A tool holder bolted to a lathe turret needs its angle set every time it is changed, and this piece does that at one of the four M8 bolts, which passes through it. Taking the mounting face as datum, it is pressed into a 14 mm reamed hole, 11 mm deep, whose mouth is opened to 16.5 mm for 0.8 mm, and it enters a 14 mm turret bore that is 5 mm deep. It positions only, since friction under the bolts carries the cutting load; it meets coolant, fine chips and many changes, and 300 are made a year.

Repeated changes would wear a soft edge, so the piece is C45, turned, milled on the flats, hardened, and ground on stem and corners in one holding. That keeps the two diameters on one axis.

The stem is 14.03 mm, 0.03 mm over its hole, and 9.2 mm long. A 16 mm collar, 0.6 mm thick, stops it at a known depth and lies 0.2 mm under the mounting face, so it can't hold the holder off the turret.

Above the collar stands a hexagon, 12.7 mm across flats, with its corners ground to 14 mm. Only the six corners touch the turret's bore. The flats leave up to 0.65 mm for dirt that would jam a full cylinder. It stands 4 mm proud, 1 mm short of the bore's floor.

The 9.5 mm bore clears the M8 bolt and leaves 1.6 mm of wall at the flats.

The part in build123d (millimetres):

```python
"""Locator. z = 0 is the stem's inner end, 10 mm inside the mounting face, and z points to the turret."""

from typing import NamedTuple
from build123d import *

class Ring(NamedTuple):
    bore: float
    d: float
    width: float


EDGE = 0.5
PLATE_BOLT_D = 9.5
LOCATOR_AF, LOCATOR_D, LOCATOR_H, LOCATOR_COLLAR = 12.7, 14, 4, Ring(PLATE_BOLT_D, 16, 0.6)
LOCATOR_SEAT_D = 14
LOCATOR_SUNK = 10
LOCATOR_GRIP = 0.03
LOCATOR_ROOM = (16.5, 0.8)  # the collar lies in it, under the face that goes onto the turret
LOCATOR_HEX_L = LOCATOR_H + LOCATOR_ROOM[1] - LOCATOR_COLLAR.width
LOCATOR_STEPS = [(LOCATOR_SEAT_D + LOCATOR_GRIP, LOCATOR_SUNK - LOCATOR_ROOM[1]), (LOCATOR_COLLAR.d, LOCATOR_COLLAR.width),
                 (LOCATOR_D, LOCATOR_HEX_L)]
UP = (Align.CENTER, Align.CENTER, Align.MIN)


def total(steps):
    return sum(length for _, length in steps)


def stepped(steps, start=0, mode=Mode.ADD):
    """Cylinders (diameter, length), one after the other along z."""
    for d, length in steps:
        with Locations((0, 0, start)):
            Cylinder(d / 2, length, align=UP, mode=mode)
        start += length


def rims(piece, *places):
    """The circular edges at these (diameter, z)."""
    return [e for e in piece.edges().filter_by(GeomType.CIRCLE) for d, z in places
            if abs(2 * e.radius - d) < 1e-3 and (e.arc_center - Vector(0, 0, z)).length < 1e-3]


with BuildPart() as locator:
    stepped(LOCATOR_STEPS)
    chamfer(rims(locator, (LOCATOR_STEPS[0][0], 0), (LOCATOR_D, total(LOCATOR_STEPS))), EDGE)
    with BuildSketch(Plane.XY.offset(total(LOCATOR_STEPS[:2]))):
        Circle(LOCATOR_COLLAR.d)
        RegularPolygon(LOCATOR_AF / 2, 6, major_radius=False, mode=Mode.SUBTRACT)
    extrude(amount=LOCATOR_HEX_L, mode=Mode.SUBTRACT)
    Hole(LOCATOR_COLLAR.bore / 2)

result = locator.part
```
